The gears of a dial indicator have backlash, which would show on the pointer. A light spiral spring on the last wheel must keep every tooth on one flank.

Datum is that wheel's axis. Its brass hub is 3.6 mm across, with a 0.7 mm cross hole 0.25 mm beside the centre line. The fixed end goes to a 2 mm steel pin, 8.59 mm from the axis. You have 1.7 mm along the axis, between a plate and the wheel's rim. Away from the pin, stay within a 9.4 mm radius, as a pinion turns there.

In use the wheel turns through 190 degrees. Wound between 92 and 282 degrees, the spring must give at least 0.1 N mm and at most 0.6. Its coils must not touch. It should not rust or take a set. 2,000 a year.

The torque should change little over half a turn of the wheel, which calls for a long, soft strip. I use phosphor bronze, 0.15 mm thick and 0.6 mm wide, in 14 bends of 175 down to 161 degrees, whose radii grow from 1.95 to 7.9 mm. That is 198 mm of strip.

Its rate is E·I / L = 110,000 × 0.000169 / 198 = 0.094 N mm per radian, so the torque runs from 0.15 N mm at 92 degrees to 0.46 at 282. The bending stress is then 6 × 0.46 / (0.6 × 0.15²) = 205 MPa, modest for hard bronze.

Half circles on two centres 0.4 mm apart, with radii from 1.9 to 7.1 mm, would be simpler to form, and leave 0.65 mm between coils. Formed to that shape, though, the spring fails at full wind: at 282 degrees the outer radius shrinks to 1 / (1/7.1 + 4.92/198) = 6.0 mm while the pin holds the end out, and opposite the pin the outer two coils meet. So I form the strip more open, with the same length in each bend but radii from 1.95 to 7.9 mm. It takes the shape of those half circles when wound to 168 degrees, and keeps about 0.3 mm between coils at 282. The model below shows the spring unwound, so its hook stands 168 degrees round from the pin. The width leaves over 1 mm of the axial room free. Inside, a small bend and a 0.4 mm tang enter the hub's cross hole. Outside, the strip hooks half round the pin, where a drop of glue fixes it.

The part in CadQuery (millimetres):

```python
"""Hairspring, unwound. Bends of growing radius, clockwise from a tang in the wheel's hub to a hook for the stud.

Wound by HAIR_WIND the bends become half turns, and the hook lies round the stud on +x.
"""

import math

import cadquery as cq

DOWEL_D = 2
WHEEL_HUB_D = 3.6
HAIR_T = 0.15
HAIR_W = 0.6
HAIR_STEP = 0.4
HAIR_HALVES = 13
HAIR_WIND = 168  # degrees from the free form to the half turns
TANG_R = 0.25
TANG_L = 0.4
HAIR_RADII = [(WHEEL_HUB_D + HAIR_T) / 2 + 0.02 + HAIR_STEP * i for i in range(HAIR_HALVES + 1)]  # of the half turns, when wound
HAIR_L = math.pi * sum(HAIR_RADII)
FREE_RADII = [1 / (1 / r - math.radians(HAIR_WIND) / HAIR_L) for r in HAIR_RADII]  # as formed
HAIR_HOOK = (DOWEL_D + HAIR_T) / 2 + 0.02

TANG_X = HAIR_RADII[0] - TANG_R


def around(centre, r, angle):
    return (centre[0] + r * math.cos(angle), centre[1] + r * math.sin(angle))


def strip_side(offset):
    """Ends and midpoints of the arcs along one side of the strip, from the tang to the hook."""
    r = TANG_R + offset
    points = [
        (TANG_X, r),
        (TANG_X + r * math.sqrt(0.5), r * math.sqrt(0.5)),
        (TANG_X + r, 0),
    ]
    end, angle = (HAIR_RADII[0], 0), 0
    for wound, free in zip(HAIR_RADII, FREE_RADII):
        centre = around(end, -free, angle)
        turn = math.pi * wound / free  # keeps the half turn's length
        r = free + offset
        points += [around(centre, r, angle - turn / 2), around(centre, r, angle - turn)]
        angle -= turn
        end = around(centre, free, angle)
    stud = around(end, HAIR_HOOK, angle)
    r = HAIR_HOOK - offset
    return points + [around(stud, r, angle - math.pi / 2), around(stud, r, angle)]


outer = strip_side(HAIR_T / 2)
inner = strip_side(-HAIR_T / 2)[::-1]

spring = (
    cq.Workplane("XY", origin=(0, 0, -HAIR_W / 2))
    .moveTo(TANG_X - TANG_L, TANG_R + HAIR_T / 2)
    .lineTo(*outer[0])
)
for mid, end in zip(outer[1::2], outer[2::2]):
    spring = spring.threePointArc(mid, end)
spring = spring.lineTo(*inner[0])
for mid, end in zip(inner[1::2], inner[2::2]):
    spring = spring.threePointArc(mid, end)

result = spring.lineTo(TANG_X - TANG_L, TANG_R - HAIR_T / 2).close().extrude(HAIR_W)
```
